Turning the wavelength knob of a spectrophotometer has to drive a large toothed wheel beside it. This part connects the two. Heights are from the plate that carries the pivot.

- Pivot: a fixed steel post, 5.95 mm in diameter. A wave washer presses on the part from below at 2.5 mm with 45 N, and a 9 mm clip stops it at 46 mm.
- Wheel: 108 teeth, module 1, 20° pressure angle, axis 65 mm away, teeth from 2.6 to 9.6 mm high. The pair needs 0.3 mm of backlash, half of it from each gear.
- Case: a 14 mm hole at 29 to 32 mm, which the part passes without touching.
- Knob: starts at 32.5 mm. Its bore is 12.04 mm with a flat 5.02 mm from the axis, and it has a set screw over the flat.
- The hand's torque reaches 80 N mm, over 4.1 turns.

The part runs without oiling by the user. 2,000 are needed a year.

Pinion and shank are one piece, so no joint between them can work loose. It is turned from free-cutting brass, which runs well on a steel post and needs no separate bush. The 6 mm bore is reamed in the same chucking as the outside is turned, which keeps the teeth true to the post.

The centre distance sets the pinion: 2 × 65 - 108 = 22 teeth. That is above the 17 at which a 20° tooth starts to be undercut. The load is only 80 / 11 = 7.3 N. The teeth are 7.5 mm long and overlap the wheel's 7 mm at both ends. They are cut 0.15 mm thin, their half of the backlash.

The shank is 12 mm in diameter, which leaves 1 mm all round in the case's hole. It is also smaller than the 19.5 mm root circle, so the hob runs out freely above the teeth.

A flat 1 mm deep along the top 13.5 mm drives the knob and takes its set screw. It leaves 2 mm of wall over the bore.

The part in FreeCAD (millimetres):

```python
"""Knob spindle. Z = 0 is its lower end, 2.5 mm above the plate that carries the pivot."""

import math
import FreeCAD as App
import Part
from FreeCAD import Vector


def sin(angle):
    return math.sin(math.radians(angle))


def cos(angle):
    return math.cos(math.radians(angle))


def tan(angle):
    return math.tan(math.radians(angle))


def polar(radius, angle):
    return Vector(radius * cos(angle), radius * sin(angle), 0)


KNOB_Z = 144.5
KNOB_H = 19
PLATE = 2
BOX_TOP = 110
MODULE = 1
PINION_TEETH = 22
BACKLASH = 0.3
STUD_Z = BOX_TOP + PLATE
SPINDLE_D = 12
SPINDLE_L = 43.5
PINION_H = 7.5
SPINDLE_FLAT = 5
SPINDLE_Z = STUD_Z + 2.5


def gear(teeth):
    """The outline of an involute gear, with a tooth on +x."""
    pitch = MODULE * teeth / 2
    base, root, tip = pitch * cos(20), pitch - 1.25 * MODULE, pitch + MODULE

    def flank(r):
        roll = math.acos(min(1, base / r))
        return math.degrees((math.pi - BACKLASH / MODULE) / 2 / teeth + tan(20) - math.radians(20) - math.tan(roll) + roll)

    edges = []
    for k in range(teeth):
        a = 360 * k / teeth
        rise, fall = [[polar(r, a + s * flank(r)) for r in (root, pitch, tip)] for s in (-1, 1)]
        edges += [Part.Arc(*rise).toShape(), Part.makeLine(rise[2], fall[2]), Part.Arc(*fall[::-1]).toShape(),
                  Part.makeLine(fall[0], polar(root, a + 360 / teeth - flank(root)))]
    return Part.Face(Part.Wire(edges))


spindle = gear(PINION_TEETH).extrude(Vector(0, 0, PINION_H))
spindle = spindle.fuse(Part.makeCylinder(SPINDLE_D / 2, SPINDLE_L)).removeSplitter()
spindle = spindle.cut(Part.makeCylinder(3, SPINDLE_L + 2, Vector(0, 0, -1)))
spindle = spindle.cut(Part.makeBox(4, SPINDLE_D, KNOB_H, Vector(SPINDLE_FLAT, -SPINDLE_D / 2, KNOB_Z - SPINDLE_Z)))

result = spindle
Part.show(result)
```
